- A desktop robot arm turns on a flat ball bearing. This fixed piece lies on the bearing's outer ring, and the ring's screws clamp through it.
- Outer ring: 140 mm outside, 114 mm bore, with six 3.4 mm through holes on a 127 mm circle. M3 screws pass through piece and ring into posts below.
- Inside it turns a disc of 111 mm diameter, whose top lies 5 mm above the ring. Students' fingers should meet no step between the two, and no open bearing.
- The blocked arm can tip the bearing with 6 N m.
- Needed: 250 a year, for indoor use.

This is a cover that also passes screw clamp to the ring. Sheet ABS of 5 mm, cut by router, brings its top level with the turning disc without any machining of its faces. A laser would melt the edges and give off toxic fumes.

The bore is 114.5 mm. It leaves 1.75 mm round the 111 mm disc, enough for a slightly eccentric fit, and covers the outer ring to within 0.25 mm of its bore.

Outside, an octagon of 142 mm across flats overlaps the 140 mm ring by 1 mm at its narrowest, so the metal edge is hidden all round.

Six 3.4 mm holes lie on the 127 mm circle, with 4.5 mm of plastic to the bore. Tipping pulls the worst screw with 4 × 6 / (6 × 0.127) = 31 N. The tightening presses harder: 0.1 N m, beyond what it takes to turn the screw in, clamps with about 0.1 / (0.2 × 0.003) = 170 N, five times that pull. Under a 5.5 mm head round a 3.4 mm hole that is about 11 MPa, which ABS bears, so no washers are needed. But 0.5 N m would give about 57 MPa and crush the plastic, so the screws must be tightened with a driver set to the low torque.

CAD program (CadQuery, mm):

```python
"""Deck."""

import math
import cadquery as cq

PLATE = 5
CORNER = 1
CLEAR = {2: 2.2, 2.5: 2.7, 3: 3.4}
DECK_AF = 142
OUTER_R = 63.5
DECK_BORE = 114.5


def ring(radius, count, start=0, step=None):
    angles = [math.radians(start + k * (step or 360 / count)) for k in range(count)]
    return [(radius * math.cos(a), radius * math.sin(a)) for a in angles]


OUTER_SCREWS = ring(OUTER_R, 6)

deck = (
    cq.Workplane("XY")
    .polygon(8, DECK_AF / math.cos(math.pi / 8))
    .extrude(PLATE)
    .edges("|Z")
    .fillet(CORNER)
    .rotate((0, 0, 0), (0, 0, 1), 22.5)
    .faces(">Z")
    .workplane()
    .hole(DECK_BORE)
    .pushPoints(OUTER_SCREWS)
    .hole(CLEAR[3])
)

result = deck
```
